The camera gimbal of a drone hangs from this part, which in turn hangs 2 mm below the drone's hub. Positions are from the hub's centre, x forward and y to the side. Four rubber grommets, made for 6 mm holes in a 2 mm panel, sit at (-12.5, ±18) and (38, ±8). Underneath, two upright plates 2 mm thick stand at y = ±10.5; each has an 8 mm tab at x = -3 and a captive M2 nut at x = 10, and must come off again for service. Everything below weighs about 0.38 kg, with its centre some 57 mm ahead of the hub's, and pulls three times as hard when the drone climbs at full thrust. 1,000 a year.

The weight hangs ahead of the front grommets, so they carry more than all of it: 3.7 x (57 + 12.5)/50.5 = 5.1 N. The rear pair is pushed upward. The plate therefore bends between the front grommets and the screws at x = 10. There 5.1 N x 28 mm acts on about 26 mm of width beside the holes, which is roughly 8 MPa in a 2 mm plate, and 25 MPa at full thrust.

I rout it from unclad glass epoxy. It stands that many times over, and 2 mm is the thickness that the grommets need.

The outline follows the grommets: 47 mm wide at the rear, then drawn in to about 27 mm at the front, with 5.5 mm from each grommet's centre to the edge. Slots of 8.1 x 2.1 mm locate the tabs, and their corners are relieved for the cutter. Two 2.2 mm holes take the M2 screws, so the plate comes off without breaking a bond.

The part in OpenSCAD (millimetres):

```openscad
// Hanger top.

$fn = 96;

M2_CLEAR = 2.2;
SHEET = 2;
TAB = 8;
TAB_PLAY = 0.1;
RELIEF = 1.6;  // reliefs let the cutter clear a tab's corners
GROMMET_HOLE = 6;
// clear of the gimbal's moving parts, where a straight key reaches the grommets' screws from below
REAR_MOUNT = [-12.5, 18];
FRONT_MOUNT = [38, 8];
MOUNT_EAR = 5.5;
GROMMETS = [for (p = [REAR_MOUNT, FRONT_MOUNT], s = [-1, 1]) [p[0], s * p[1]]];
HANGER_SIDE_Y = 10.5;
HANGER_SHOULDER_X = -7;
HANGER_WAIST = [3, 15.5];
TOP_TAB_X = -3;
TOP_SCREW_X = 10;

// An outline through corners, all rounded by radius, inner and outer.
module rounded_outline(corners, radius) {
    offset(r = -radius) offset(delta = radius)
        offset(r = radius) offset(delta = -radius)
            polygon(corners);
}

module holes(places, d) {
    for (p = places)
        translate(p) circle(d = d);
}

// Slots for tabs, lying along x, relieved at their ends.
module mortises(places) {
    for (p = places)
        translate(p) {
            square([TAB + TAB_PLAY, SHEET + TAB_PLAY], center = true);
            for (x = [-1, 1], y = [-1, 1])
                translate([x * (TAB + TAB_PLAY - RELIEF) / 2, y * (SHEET + TAB_PLAY) / 2])
                    circle(d = RELIEF);
        }
}

rear = REAR_MOUNT[0] - MOUNT_EAR;
wide = REAR_MOUNT[1] + MOUNT_EAR;
left = [
    [FRONT_MOUNT[0] + MOUNT_EAR, FRONT_MOUNT[1] + MOUNT_EAR],
    HANGER_WAIST,
    [HANGER_SHOULDER_X, wide],
    [rear, wide]
];
right = [for (i = [len(left) - 1 : -1 : 0]) [left[i][0], -left[i][1]]];

linear_extrude(height = SHEET)
    difference() {
        rounded_outline(concat(left, right), MOUNT_EAR);
        holes(GROMMETS, GROMMET_HOLE);
        holes([for (s = [-1, 1]) [TOP_SCREW_X, s * HANGER_SIDE_Y]], M2_CLEAR);
        mortises([for (s = [-1, 1]) [TOP_TAB_X, s * HANGER_SIDE_Y]]);
    }
```
